- Release button of a hand-held coupling. It pushes a latch plate inward and must bring it back by itself, without metal.
- Distances are from the socket's axis, along the push.
- Latch plate: two arms, 9.3 to 12.5 either side of centre, tips at 21.2. Each has a 0.7 outward barb with its square face at 19 and a shoulder to push on at 16.1. One arm fills 0.1 to 2 above the mid-plane, the other the same below.
- Socket pocket: 31.3 x 13.3, floor at 14.4, solid from 2.3 to 4.5 either side of the mid-plane; the head's outer face is at 22.
- Opposite latch plate: comes out through the slot in the pocket floor as the other button goes in. At rest its jaw's rounded back is at 14.5, 17.6 wide and 2.1 either side of the mid-plane, and its ears are at 12.9, in line with this button's ends.
- Stroke 1.8. Some return force at rest; release below 25 N.
- A 100 N squeeze must do no harm.
- The button may reach 30 from the axis.
- Gloved hands, acid fumes, 5 to 50 °C; 10,000 a year.

With metal ruled out, the return spring is moulded into the button. ETFE is springy enough for that and stands the fumes.

Two leaves lie behind the pad, rooted at opposite ends, one above the mid-plane and one below. Each is 22.5 mm long and tapers from 3 to 1.6, which spreads the bending. Their feet would reach 1.3 past the pocket floor, so they are preloaded: an estimated 4 N per button at rest and 8 N at release. At 4 N a leaf's root sees 4 × 22.5 / (5.9 × 3²/6) = 10 MPa. The feet are cut away near the mid-plane to pass over the plate's arms.

The hooks end at 16.2, so with one button pressed alone they meet the floor after 1.8 mm. With both pinched, they meet the opposite plate's ears after (16.2 − 12.9) / 2 = 1.65 mm. That plate's jaw then stands at 14.5 + 1.65 = 16.15 and, by a bending estimate, touches the leaves over the last 0.1 mm or so. The latch has let go by then, but the first mouldings must show that a 100 N pinch does the leaves no harm. Steps inside the hooks catch the plate's barbs.

The pad is 31 × 13 and 4 thick. A 100 N finger 15 mm wide, between hooks 28 apart, gives about 15 MPa, to be confirmed hot.

In the mould each half forms one leaf, and a stepped slide clears the space between them.

The part in CadQuery (millimetres):

```python
"""Button. A pad at -y with a hook at each end, and two tapered leaf springs whose feet stand into the pocket's floor by their preload."""

import math

import cadquery as cq

DRAFT = 0.75
EDGE = 0.3  # broken edges
OVER_BUTTONS, BUTTON_W, BUTTON_H, BUTTON_T = 51, 31, 13, 4
BUTTON_BACK = OVER_BUTTONS / 2 - BUTTON_T
TRAVEL = 1.8
POCKET_Y = 14.4
HOOK_Y = POCKET_Y + TRAVEL
PLATE_W = 29
PRONG_IN, PRONG_OUT, BARB, BARB_Y = 9.3, 12.5, 0.7, 19
HOOK_X = PRONG_OUT + 0.1
LEAF_ROOT, LEAF_L, LEAF_Y, LEAF_Z, LEAF_W = 11.7, 22.5, 17.2, 0.5, 5.9
FOOT_Y, FOOT_Z = 16.5, 2.6
LEAF_T, LEAF_TIP, LEAF_R, LEAF_PRELOAD = 3, 1.6, 1, 1.3  # about 4 N on each button at rest and 8 N to release

tip, gap, inside = LEAF_ROOT - LEAF_L, BUTTON_BACK - LEAF_Y - LEAF_T, -BUTTON_BACK - 1
foot, root = FOOT_Y + LEAF_TIP - POCKET_Y + LEAF_PRELOAD, (LEAF_ROOT, -LEAF_Y - LEAF_T)
heel = -FOOT_Y - LEAF_TIP
toe = heel + foot
leaf = (
    cq.Workplane("XY", origin=(0, 0, LEAF_Z))
    .moveTo(*root)
    .threePointArc((LEAF_ROOT + gap / 2, gap / 2 - BUTTON_BACK), (LEAF_ROOT, -BUTTON_BACK - 0.1))
    .lineTo(LEAF_ROOT, inside)
    .lineTo(PLATE_W / 2, inside)
    .lineTo(PLATE_W / 2, -LEAF_Y)
    .lineTo(LEAF_ROOT, -LEAF_Y)
    .lineTo(tip + LEAF_R, -FOOT_Y + (FOOT_Y - LEAF_Y) * LEAF_R / LEAF_L)
    .lineTo(tip + LEAF_R, toe - LEAF_R)
    .threePointArc((tip, toe), (tip - LEAF_R, toe - LEAF_R))
    .lineTo(tip - LEAF_R, heel + LEAF_R)
    .threePointArc(
        (tip - LEAF_R * math.sqrt(0.5), heel + LEAF_R * (1 - math.sqrt(0.5))), (tip, heel)
    )
    .close()
    .extrude(LEAF_W, taper=DRAFT)
)
# the tip passes over the plate's arm
leaf = leaf.cut(
    cq.Workplane("XY")
    .box(BUTTON_W, OVER_BUTTONS, 2 * FOOT_Z, centered=(False, True, True))
    .translate((BARB - PRONG_IN - BUTTON_W, 0, 0))
)

half = [
    (BUTTON_W / 2, -OVER_BUTTONS / 2),
    (BUTTON_W / 2, -HOOK_Y),
    (HOOK_X, -HOOK_Y),
    (HOOK_X, -BARB_Y),
    (HOOK_X + BARB, -BARB_Y),
    (HOOK_X + BARB, -BUTTON_BACK),
]
outline = cq.Workplane("XY").polyline(half + [(-x, y) for x, y in reversed(half)]).close()
rim = outline.val()
upper = outline.extrude(BUTTON_H / 2, taper=DRAFT)

# the lower half keeps sharp inner corners
inset = BUTTON_H / 2 * math.tan(math.radians(DRAFT))
bottom = rim.offset2D(-inset, "intersection")[0].moved(cq.Location((0, 0, -BUTTON_H / 2)))
lower = cq.Workplane(obj=cq.Solid.makeLoft([rim, bottom], True))

button = (
    upper.union(lower)
    .edges()
    .filter(lambda e: e.Center().y < EDGE - OVER_BUTTONS / 2 and abs(e.Center().z) > 1)
    .chamfer(EDGE)
    .union(leaf)
    .union(leaf.rotate((0, 0, 0), (0, 1, 0), 180))
)

result = button
```
